In the hatch of a robotic parcel locker, this part closes the bottom between two side walls, so that dropped things and hands stay out of the trays below. The walls' faces are 466 mm apart, with M4 threads 200 mm either side of the hatch's middle and 50 mm above the floor's underside, and the aisle door slides past one open end, 324 mm from the middle. The hatch's ceiling is to have the same outline; up there, a 12 x 12 mm toothed rack on the inner face of each of two doors passes a corner, 225 mm from the centre line, at diagonally opposite corners. Trays pass well above the floor, but with both doors raised the hatch is the technicians' way into the aisle. So the worst load is a technician, taken as 100 kg, who kneels on the floor; a 20 kg parcel may also be dropped on it. 150 are needed a year.

The threads sit 50 mm up the side walls, so the floor is a shallow pan: one 1.9 mm DC01 sheet, laser-cut, with two sides bent up 62 mm. Four M4 screws hold it, and no separate brackets are needed. At 466.2 mm it would fill the gap between the walls exactly, and the paint alone would jam it. So it is 465 mm wide, and the screws draw its sides out to the walls. The ceiling's designer is asked for the same 465 mm, since the outline is shared.

It is 640 mm long, which leaves 4 mm to the door. In the ceiling, the doors' racks would hit two corners, so the shared outline is cut back to 211 mm from the centre line over the last 80 mm. With all four corners cut, the pan can't be fitted the wrong way round. But no rack passes the floor, and there the cuts alone would leave four openings of 22 × 80 mm beside the walls, through which keys and fingers would get to the trays below. The board described below covers them.

A 20 kg parcel at rest in the middle gives 196 × 466 / 4 = 22,800 N·mm. Over the 480 mm between the corner cuts that is about 79 MPa, which the bare sheet takes, though a dropped one could dent it. A kneeling technician of 100 kg would bend it: 981 × 466 / 4 = 114,300 N·mm, or about 396 MPa even if all 480 mm share the load, and DC01 yields at 280 MPa at most. So the sheet alone can't be climbed over, which the floor must bear. The load is carried by a board of 18 mm birch plywood, 640 mm long, painted and bonded into the pan on 1 mm of adhesive, with its face grain from wall to wall. It is a piece of its own, cut to the sizes given here, and the program below draws the pan alone. The board is 456 mm wide between the pan's sides, and 464 mm wide over the last 78 mm at each end, where the sides are cut away. If only 150 mm of the board's length carries the knee, that is 114,300 / (150 × 18² / 6) = 14 MPa, and such plywood bears about 40. A dropped parcel can still leave a mark in the board. The board's wide ends also cover the corner openings, all but 1 mm beside each wall, which keeps out keys and coins; at 456 mm throughout, it would leave 5 mm. The pan is powder coated, because customers see it; the board goes in afterwards, as it wouldn't bear the oven.

The part in CadQuery (millimetres):

```python
"""The console floor's steel pan, about the hatch's middle; z = 0 is the ground that the locker stands on, 835 mm below the floor's underside."""

import cadquery as cq

SHEET = 1.9
CLEAR = {3: 3.4, 4: 4.5, 5: 5.5, 6: 6.6, 8: 9, 10: 11}  # ISO 273 medium clearance holes
DEPTH = 2100
COLUMN = 500
TRIM_T = 3
FACE_Y = DEPTH / 2 - TRIM_T
FRAME_Y = FACE_Y - 2
AISLE_Y = 415
POST_X = 30
RACK_Y = (AISLE_Y + FRAME_Y) / 2
LINER_X = COLUMN / 2 - POST_X / 2 - SHEET
PAN_X = LINER_X - 0.6  # room for the paint; the screws draw the sides out to the walls
FLOOR_Z = 835
PAN_SCREW_YS = (-200, 200)
PAN_SCREW_UP = 50
POST_FACE = RACK_Y - AISLE_Y
RACK = 12
RACK_X = -225


def bar(half, z, length, height, r):
    """A solid bar along y, its underside at z and its lower long edges rounded."""
    return (
        cq.Workplane("XY", origin=(0, 0, z))
        .box(2 * half, length, height, centered=(True, True, False))
        .edges("|Y and <Z")
        .fillet(r)
    )


z = FLOOR_Z
length = 2 * POST_FACE + 10

height = PAN_SCREW_UP + 12
pan = bar(PAN_X, z, length, height, 2 * SHEET).cut(bar(PAN_X - SHEET, z + SHEET, length, height, SHEET))

# The plywood board that is bonded into the pan is a piece of its own; its wide ends cover these corner cuts
x0, x1 = -RACK_X - RACK - 2, LINER_X
y0, y1 = PAN_SCREW_YS[1] + 40, length
corners = (
    cq.Workplane("XY", origin=(0, 0, z))
    .rarray(x0 + x1, y0 + y1, 2, 2)
    .rect(x1 - x0, y1 - y0)
    .extrude(height)
)

holes = (
    cq.Workplane("YZ", origin=(-LINER_X, 0, z + PAN_SCREW_UP))
    .pushPoints([(y, 0) for y in PAN_SCREW_YS])
    .circle(CLEAR[4] / 2)
    .extrude(2 * LINER_X)
)

result = pan.cut(corners).cut(holes)
```
